- Cross member at the head of a rowing machine's lever; it joins one central stem to two arms that reach back to the user.
- Datum: the lever's pivot axis and its middle plane.
- The stem, 101.6 mm wide and 50.8 mm deep in the swing direction, ends 768 mm from the axis.
- The arms are 101.6 × 50.8 mm tube with 3.2 mm walls, the 50.8 mm side across the machine. Their centres are 325 mm either side of the middle, and they leave at right angles toward the user.
- A 50 mm rubber buffer meets the tower side, 840 mm from the axis. A 40 mm one meets the user's side at 790 mm.
- Two lugs, 38 mm wide, hold a cable on the middle plane, 898 mm from the axis. It pulls toward the tower with 765 N.
- Hard pull: 700 N by one hand, 500 mm from the middle.
- Sweat and cleaning fluid; 100 a year.

The two buffers reach from 770 to 865 mm from the pivot. Their rims are rounded by 3 mm, so their end faces need a flat from 790 − 20 + 3 = 773 mm to 840 + 25 − 3 = 862 mm. Tube 101.6 mm wide, placed on the stem's end, covers 768 to 870 mm. Its 4.5 mm corners leave 773 to 865 mm flat, so only the rounded rim of the 40 mm buffer overhangs the flat, by 3 mm, and both end faces bear fully. The section is 101.6 × 50.8 × 3.175 mm, the same as the arms, in mild steel.

Because the sections match, each corner is a plain 45° mitre. The two tubes close each other, with no caps and a weld all round. The axis is 650 mm long between the arms' centres, with 701 mm on the tower side and 599 mm on the user's side.

The one-handed pull bends it at the stem's edge with 700 × 0.45 = 315 Nm, or 315,000 / 15,900 = 20 MPa. There are no holes to weaken it. It is sawn, welded into the lever and powder coated.

CAD program (OpenSCAD, mm):

```openscad
/*
Yoke.

The origin is the middle of the mitre on the user's right, 819 mm from the
lever's pivot axis and 325 mm from its middle plane. x runs along the yoke,
y away from the pivot and z toward the tower.
*/

$fn = 96;

// frame tube
WIDE = 101.6;
THIN = 50.8;
WALL = 3.175;
CORNER = 4.5;
ARM_Y = 325;

length = 2 * ARM_Y;
start = -45;
end = 45;

module bar(wide, high, corner) {
    offset(r = corner)
        square([wide - 2 * corner, high - 2 * corner], center = true);
}

module tube() {
    translate([-THIN, 0, 0])
        rotate([90, 0, 90])
            linear_extrude(length + 2 * THIN)
                difference() {
                    bar(WIDE, THIN, CORNER);
                    bar(WIDE - 2 * WALL, THIN - 2 * WALL, CORNER - WALL);
                }
}

// side view between the two mitred ends
module mitres() {
    rotate([90, 0, 0])
        linear_extrude(2 * WIDE, center = true)
            polygon([
                [-THIN * tan(start), -THIN],
                [length - THIN * tan(end), -THIN],
                [length + THIN * tan(end), THIN],
                [THIN * tan(start), THIN],
            ]);
}

intersection() {
    tube();
    mitres();
}
```
